We need 960,000 of these a year: the sheets of a servo motor's stator core, stacked 80 mm long. The stack carries twelve coils, each of 100 turns of 0.9 mm wire, and copper should fill over 60 % of the coil space. Inside turns an eight-pole magnet rotor, 105.5 mm across, at 2,000 rpm rated, with a running gap of about 0.75 mm. Outside is an aluminium frame with a bore of 168.00 to 168.04, which has to hold the core against 64 N m at 100 °C. Two 4 mm pins in that frame, on a 161 mm circle and opposite each other, clock the stack as it slides in.

Copper fill over 60 % calls for winding in neat layers, which a closed ring with narrow slot mouths prevents. So the sheet is twelve segments on eleven hinges: the stack opens to a chain, leaves about 16 mm between tooth tips for the wire, and closes again. Each hinge is a 0.6 mm bridge between a 1 mm hole and a shallow outer notch. The twelfth joint is a tongue and groove, welded in its notch.

At 2,000 rpm the field alternates at 133 Hz, for which 0.5 mm M400-50A is thin enough. It is punched in a progressive die.

Teeth are 16 mm wide. At the joints the yoke keeps about 7 mm of iron, a little less than half a tooth, so the flux is somewhat denser there. The bore is 107, and the slot mouths 3 mm.

The outside is 168.25, -0.03/+0.09. Heat takes 0.15 mm of the grip at 100 °C, and the smallest sheet still keeps 0.03. Notches 4.2 wide behind each tooth serve the winder's jaws, and two of them take the pins.

CAD program (FreeCAD, mm):

```python
"""Lamination. Twelve segments on eleven thin hinges. The stack is opened to a straight chain, which leaves 16 mm between the tooth tips
and 6 mm between full coils, wound there, closed round a mandrel and tacked by laser in the notch of the twelfth joint."""

from math import cos, radians, sin, tan
import FreeCAD as App
import Part
from FreeCAD import Vector

BORE = 168


def turned_by(point, angle):
    x, y = point
    return (x * cos(radians(angle)) - y * sin(radians(angle)), x * sin(radians(angle)) + y * cos(radians(angle)))


STATOR_PIN_AT = 80.5
STATOR_PIN_D = 4
LAMINATION_T = 0.5
TEETH, STATOR_BORE = 12, 107
STATOR_SHRINK = 0.25  # put in with the frame at 170 C; at 100 C 0.1 is left, which holds 800 N m
TOOTH_W, TIP_AT, YOKE_AT, SLOT_MOUTH = 16, 56.5, 73, 3
JOINT_CUT, JOINT_TONGUE = 0.02, 1.5  # the joints are sheared and pushed back, so that their faces touch
HINGE_T, HINGE_HOLE, HINGE_NOTCH = 0.6, 1, (3, 0.3)  # the bridge, the hole inside it, and the notch outside: the circle that cuts it, and its depth below BORE, which is 0.43 below the sheet's own edge
NOTCH_W = STATOR_PIN_D + 0.2
HALF_PITCH = 180 / TEETH
JOINT_FROM, JOINT_TO = YOKE_AT / cos(radians(HALF_PITCH)), BORE / 2 - HINGE_NOTCH[1]
JOINT_ANGLES = [HALF_PITCH * (2 * k + 1) for k in range(TEETH)]
HINGE_HOLE_AT, HINGE_NOTCH_AT = JOINT_TO - HINGE_T - HINGE_HOLE / 2, JOINT_TO + HINGE_NOTCH[0] / 2
HINGE_CUT = [(JOINT_FROM - 1, 0), (HINGE_HOLE_AT, 0)]
CLOSING_CUT = [(JOINT_FROM - 1, 0), *(((JOINT_FROM + JOINT_TO) / 2 + k * JOINT_TONGUE, (1 - abs(k)) * JOINT_TONGUE) for k in (-1, 0, 1)), (HINGE_HOLE_AT, 0)]
HINGE_NOTCHES = [turned_by((HINGE_NOTCH_AT - (HINGE_T + HINGE_HOLE) * (k == 0), 0), angle) for k, angle in enumerate(JOINT_ANGLES)]
JOINTS = [[turned_by(p, angle) for p in (CLOSING_CUT if k == 0 else HINGE_CUT)] for k, angle in enumerate(JOINT_ANGLES)]

ORIGIN, Z = Vector(0, 0, 0), Vector(0, 0, 1)
CUT_FROM, CUT_H = -1, LAMINATION_T + 2  # the cutters stand 1 mm out of both faces of the sheet


def slot_outline():
    """The slot between the tooth on +x and the next one, with its mouth."""
    mouth_at = lambda r: turned_by((r, -SLOT_MOUTH / 2), HALF_PITCH)
    tip_end = (TIP_AT + SLOT_MOUTH / 2 * -sin(radians(HALF_PITCH))) / cos(radians(HALF_PITCH))
    half = [mouth_at(STATOR_BORE / 2 - 2), mouth_at(tip_end), (TIP_AT, TOOTH_W / 2), (YOKE_AT, TOOTH_W / 2)]
    other = [turned_by((x, -y), 2 * HALF_PITCH) for x, y in reversed(half)]
    return [*half, (YOKE_AT, YOKE_AT * tan(radians(HALF_PITCH))), *other]


def prism(points):
    corners = [Vector(x, y, CUT_FROM) for x, y in points]
    return Part.Face(Part.makePolygon(corners + corners[:1])).extrude(Z * CUT_H)


def cylinder(radius, point, seam_angle):
    """A round cutter, with its seam turned to where no sheet is left."""
    tool = Part.makeCylinder(radius, CUT_H, Vector(0, 0, CUT_FROM)).rotated(ORIGIN, Z, seam_angle)
    return tool.translated(Vector(*point, 0))


def pin_slot():
    """The slot on +x, open to the outside."""
    r, end = NOTCH_W / 2, BORE - STATOR_PIN_AT
    a, b = Vector(STATOR_PIN_AT, r, CUT_FROM), Vector(STATOR_PIN_AT, -r, CUT_FROM)
    c, d = Vector(end, -r, CUT_FROM), Vector(end, r, CUT_FROM)
    outline = Part.Wire([
        Part.Arc(a, Vector(STATOR_PIN_AT - r, 0, CUT_FROM), b).toShape(),
        Part.LineSegment(b, c).toShape(),
        Part.LineSegment(c, d).toShape(),
        Part.LineSegment(d, a).toShape(),
    ])
    return Part.Face(outline).extrude(Z * CUT_H)


slot, pin = prism(slot_outline()), pin_slot()
cuts = [cylinder(STATOR_BORE / 2, (0, 0), HALF_PITCH)]
cuts += [slot.rotated(ORIGIN, Z, 2 * HALF_PITCH * k) for k in range(TEETH)]
cuts += [pin.rotated(ORIGIN, Z, 2 * HALF_PITCH * k) for k in range(TEETH)]  # for the winder's jaws and the frame's pins
cuts += [cylinder(HINGE_NOTCH[0] / 2, point, angle) for point, angle in zip(HINGE_NOTCHES, JOINT_ANGLES)]
cuts += [cylinder(HINGE_HOLE / 2, joint[-1], angle + 180) for joint, angle in zip(JOINTS[1:], JOINT_ANGLES[1:])]
for joint, angle in zip(JOINTS, JOINT_ANGLES):
    u, v = turned_by((0, JOINT_CUT / 2), angle)
    cuts.append(prism([*[(x - u, y - v) for x, y in joint], *[(x + u, y + v) for x, y in joint[::-1]]]))

lamination = Part.makeCylinder((BORE + STATOR_SHRINK) / 2, LAMINATION_T)
for tool in cuts:
    lamination = lamination.cut(tool)

result = lamination
Part.show(result)
```
